A robot's saddle runs in front of a wall, and the ball screw that pulls it lies behind. This part ties the nut to the saddle.

Measure from the screw's axis and from the nut's flange seat. The nut has a 24 mm body, 30 mm long, and four M4 screws on a 32 mm circle, at 45° to the wall. The wall's rear face is 32 mm from the axis, the wall is 10 mm thick, and the saddle's back is 16 mm beyond it. The only way through is a slot 38 mm high, centred on the axis.

The part must also trip two inductive switches on the wall's rear face. They are 10 mm wide, centred 24 mm above the axis, with sensing faces 18 mm from the axis plane toward the wall. They sense any metal up to 4 mm away, and are to be passed at 2 mm. The motor can push with 300 N. We need 20 a year.

300 N acts 58 mm from the saddle, which is 17.4 N m at the joint. A solid block carries that with ease: a section of 34 x 30 mm has 5,100 mm³, so 3.4 MPa. I mill it from 6061 in one piece, since a joint between nut and saddle would only add play.

The 34 mm height leaves 2 mm above and below in the slot. The length equals the nut's body, 30 mm, and the 24.2 mm bore lets the nut settle on its flange before its screws are tightened.

Two M5 screws, 18 mm apart, hold the block to the saddle. In the worse direction it tips over an edge 13 mm from them, so each carries 17,400 / 13 / 2 = 0.67 kN, well under its clamping force.

A lug rises to 31 mm above the axis and covers the switches' full width. Its face stands 16 mm from the axis, which gives the 2 mm gap, so no separate flag has to be set.

CAD program (FreeCAD, mm):

```python
"""X nut bracket. z runs along the screw's axis from the nut's flange seat; -x points up, and -y toward the saddle."""

import math
import FreeCAD as App
import Part
from FreeCAD import Vector

Y = Vector(0, 1, 0)
Z = Vector(0, 0, 1)
PITCH = {2.5: 0.45, 3: 0.5, 4: 0.7, 5: 0.8, 6: 1, 8: 1.25, 10: 1, 12: 1, 12.5: 1.27, 12.7: 1.27, 16: 1}
CORE = {3: 2.5, 4: 3.3, 5: 4.2, 6: 5, 8: 6.8, 10: 9, 12: 11, 12.5: 11.4, 12.7: 11.5}
LEAD_IN = 0.5
WALL_T = 10
GUIDE_H = 16
NUT_D = 24
NUT_L = 40
FLANGE_T = 10
NUT_PCD = 32
NUT_HOLES = [(NUT_PCD / 2 * math.cos(math.radians(a)), NUT_PCD / 2 * math.sin(math.radians(a))) for a in (45, 135, 225, 315)]
BRACKET_L, BRACKET_HALF = NUT_L - FLANGE_T, 16
X_DRIVE_HEIGHT = 32
SWITCH_H = 14
SWITCH_GAP = 2
X_BRACKET_HALF = 17
X_BRACKET_SCREWS = [(17, -9), (17, 9)]
X_LUG = 14  # stands up from the nut's bracket, and passes the faces of both switches


def slab(x0, x1, y0, y1, z0, z1):
    return Part.makeBox(x1 - x0, y1 - y0, z1 - z0, Vector(x0, y0, z0))


def bored(shape, d, spot, way, depth):
    """A bore with a lead-in at its mouth."""
    shape = shape.cut(Part.makeCylinder(d / 2, depth, spot, way))
    return shape.cut(Part.makeCone(d / 2 + LEAD_IN, d / 2, LEAD_IN, spot, way))


def tapped(shape, m, spots, way, depth):
    """A blind thread has its tap drill three pitches deeper."""
    for spot in spots:
        shape = shape.cut(Part.makeCylinder(m / 2, depth, spot, way))
        shape = shape.cut(Part.makeCylinder(CORE[m] / 2, depth + 3 * PITCH[m], spot, way))
    return shape


def nut_seat(shape):
    shape = bored(shape, NUT_D + 0.2, Vector(0, 0, 0), Z, BRACKET_L)
    return tapped(shape, 4, [Vector(x, y, 0) for x, y in NUT_HOLES], Z, 8)


reach = X_DRIVE_HEIGHT + WALL_T + GUIDE_H
bracket = slab(-X_BRACKET_HALF, X_BRACKET_HALF, -reach, BRACKET_HALF, 0, BRACKET_L)
lug = slab(-X_BRACKET_HALF - X_LUG, 0, SWITCH_H + SWITCH_GAP - X_DRIVE_HEIGHT, BRACKET_HALF, 0, BRACKET_L)
bracket = bracket.fuse(lug).removeSplitter()
bracket = nut_seat(bracket)
bracket = tapped(bracket, 5, [Vector(across, -reach, along) for along, across in X_BRACKET_SCREWS], Y, 10)

result = bracket
Part.show(result)
```
